Two springs lift a print head by pulling on this part, which is welded under the head's 50 mm wide arm. Positions count from the arm's hinge and centreline. The springs' forked ends take M5 bolts 230 mm out and 114 mm to each side, with 8 mm between their cheeks. Each pulls back towards the hinge with up to 525 N, of which 508 N runs along the arm and 88 N square to the arm's underside; the angle changes by a few degrees as the head swings. Two M8 bolts pass through the arm at 222 and 248 mm. Other parts leave room from 207 to 268 mm out. The yearly number is 4,000.

One plate that crosses the arm and points out on both sides lets the sideways pulls of the two springs cancel within it. Each ear is 50 mm wide at the arm and tapers to a 9 mm radius round its bolt, because the bending moment falls away towards the tip.

The load square to the plate decides the thickness. At the arm's edge, 89 mm from the bolt, 88 N gives 104 MPa in 3 mm steel, and the 508 N adds 36 MPa: 140 MPa together. A 2 mm plate would reach about 290 MPa and yield, as S235 does at 235 MPa.

The spring holes are 6.5 mm, so the M5 bolts can tilt a little as the pull changes angle. Two 9 mm holes pass the M8 bolts. The plate is laser-cut, tumbled to take off the burrs, welded on and powder coated with the arm.

The part in FreeCAD (millimetres):

```python
"""Ear plate."""

import FreeCAD as App
import Part
from FreeCAD import Vector

SHEET = 3
CLEAR = 9  # hole for M8
HEAD_W = 50
EAR_FROM, EAR_TO, EAR_AT, EAR_TIP, EAR_HOLE = 210, 260, (230, 114), 9, 6.5
BRACKET_BOLTS = (222, 248)

x, y = EAR_AT
half = [(EAR_TO, HEAD_W / 2), (x + EAR_TIP, y + EAR_TIP), (x - EAR_TIP, y + EAR_TIP), (EAR_FROM, HEAD_W / 2)]
outline = [Vector(px, py, 0) for px, py in half + [(px, -py) for px, py in half[::-1]]]
ears = Part.Face(Part.makePolygon(outline + outline[:1])).extrude(Vector(0, 0, SHEET))

tips = [
    e
    for e in ears.Edges
    if e.BoundBox.ZLength > SHEET / 2 and abs(e.CenterOfMass.y) > y
]
ears = ears.makeFillet(EAR_TIP, tips)

holes = [Part.makeCylinder(EAR_HOLE / 2, SHEET, Vector(x, py, 0)) for py in (y, -y)]
holes += [Part.makeCylinder(CLEAR / 2, SHEET, Vector(bx, 0, 0)) for bx in BRACKET_BOLTS]
ears = ears.cut(holes)

result = ears
Part.show(result)
```
